An emergency stop button on a robot needs a seat beside its mast. The button's box is 60 mm square, with two M4 inserts 36 mm apart underneath and a 10 mm cable gland in the middle. It should sit level, 225 mm above the deck, its centre 118 mm behind the mast's axis and 19 mm to the side.

The only support is the rear leg of the mast's bracket, a steel bar 90 mm wide, centred on that axis. Its outer face is 85 mm behind the axis at the box's underside and leans 2.8° towards the mast as it rises. It has two M4 threads 30 mm apart, centred under the box and 20 mm below it. People hit the button with up to 100 N. Rooms are damp. 100 a year.

A bent plate is enough here: one face under the box, the other on the leg. Because the leg leans, the bend is 2.8° sharper than a right angle, so that the box sits level.

It is laser-cut from 2 mm S235, bent and powder coated. A 100 N blow acts 33 mm out from the leg and gives 3.3 N m. The weakest section is at the two leg screws, where 43 mm of the 52 mm width remains: 115 MPa, half the steel's yield.

The 52 mm width brings the shelf's edge flush with the bracket's. The top runs to the box's outer edge, and the leg reaches 30 mm down, 10 mm past the screws. Two 4.5 mm holes take the box's screws from below, and a 12 mm hole between them clears the gland.

CAD program (build123d, mm):

```python
"""Stop shelf. Screwed to the rear leg of the mast's bracket. The origin lies on the mast's axis, level with the deck's top; y points to the rear."""

from math import atan, degrees, radians, tan
from build123d import *

SIDES = (-1, 1)
UP = (0, 0, 1)
STAND = (Align.CENTER, Align.CENTER, Align.MIN)
HANG = (Align.CENTER, Align.CENTER, Align.MAX)
CLEAR = {3: 3.4, 4: 4.5, 5: 5.5, 6: 6.6, 10: 10.5}
THIN = 2
STEEL = 3
ESTOP_AT, ESTOP_BOX, ESTOP_SCREW, ESTOP_GLAND = (-116, 118), (60, 46), 18, (10, 10)  # the button stands 720 above the floor
SHELF_H, SHELF_W, SHELF_LEG, SHELF_SCREW = 225, 52, 30, (15, 20)
TUBE_X = -135
BRACKET_H = 331
BRACKET_SPAN = (96, 80)
BRACKET_LEAN = degrees(atan((BRACKET_SPAN[0] - BRACKET_SPAN[1]) / (BRACKET_H - STEEL)))


def on(spot, out=UP):
    """The place of a piece whose z points out of a face."""
    return Plane(spot, z_dir=out).location


def at_level(spots, z, out=UP):
    return [on((x, y, z), out) for x, y in spots]


def on_leg(x, height):
    """On the outside of the tube bracket's rear leg, from the deck."""
    return Pos(x, BRACKET_SPAN[0] - (height - STEEL) * tan(radians(BRACKET_LEAN)), height) * Rot(BRACKET_LEAN - 90, 0, 0)


SHELF_HOLES = [on_leg(ESTOP_AT[0] - TUBE_X + s * SHELF_SCREW[0], SHELF_H - SHELF_SCREW[1]) for s in SIDES]  # on the bracket


def bent(corners, t, radii=None):
    """The section of a bent sheet. corners trace one face, with the metal on their left; radii are the inside ones."""
    near = [Vector(c) for c in corners]
    ways = [(b - a).normalized() for a, b in zip(near, near[1:])]
    lefts = [Vector(-w.Y, w.X) for w in ways]
    far = [p + (m + n) * t / (1 + m.dot(n)) for p, m, n in zip(near, [lefts[0], *lefts], [*lefts, lefts[-1]])]
    with BuildSketch() as section:
        Polygon(*near, *far[::-1], align=None)
        for k, r in enumerate(radii or [t] * (len(near) - 2), 1):
            inside, outside = (far[k], near[k]) if ways[k - 1].cross(ways[k]).Z > 0 else (near[k], far[k])
            fillet(section.vertices().sort_by_distance(outside)[0], r + t)
            fillet(section.vertices().sort_by_distance(inside)[0], r)
    return section.sketch


def rod(d, z0, z1, spots=((0, 0),), mode=Mode.ADD):
    with Locations(*at_level(spots, min(z0, z1))):
        Cylinder(d / 2, abs(z1 - z0), align=STAND, mode=mode)


def bore(d, z0, z1, spots=((0, 0),)):
    rod(d, z0, z1, spots, Mode.SUBTRACT)


def drill(places, d, depth):
    with Locations(*places):
        Cylinder(d / 2, depth, align=HANG, mode=Mode.SUBTRACT)


x, y = ESTOP_AT[0] - TUBE_X, ESTOP_AT[1]
corners = [(y + ESTOP_BOX[0] / 2, SHELF_H), *(tuple(on_leg(x, z).position)[1:] for z in (SHELF_H, SHELF_H - SHELF_LEG))]
with BuildPart() as part:
    extrude(Plane.YZ.offset(x) * bent(corners, THIN), amount=SHELF_W / 2, both=True)
    drill([place * Pos(0, 0, THIN) for place in SHELF_HOLES], CLEAR[4], THIN)
    bore(CLEAR[4], SHELF_H - THIN, SHELF_H, [(x + s * ESTOP_SCREW, y) for s in SIDES])
    bore(ESTOP_GLAND[0] + 2, SHELF_H - THIN, SHELF_H, [(x, y)])

result = part.part
```
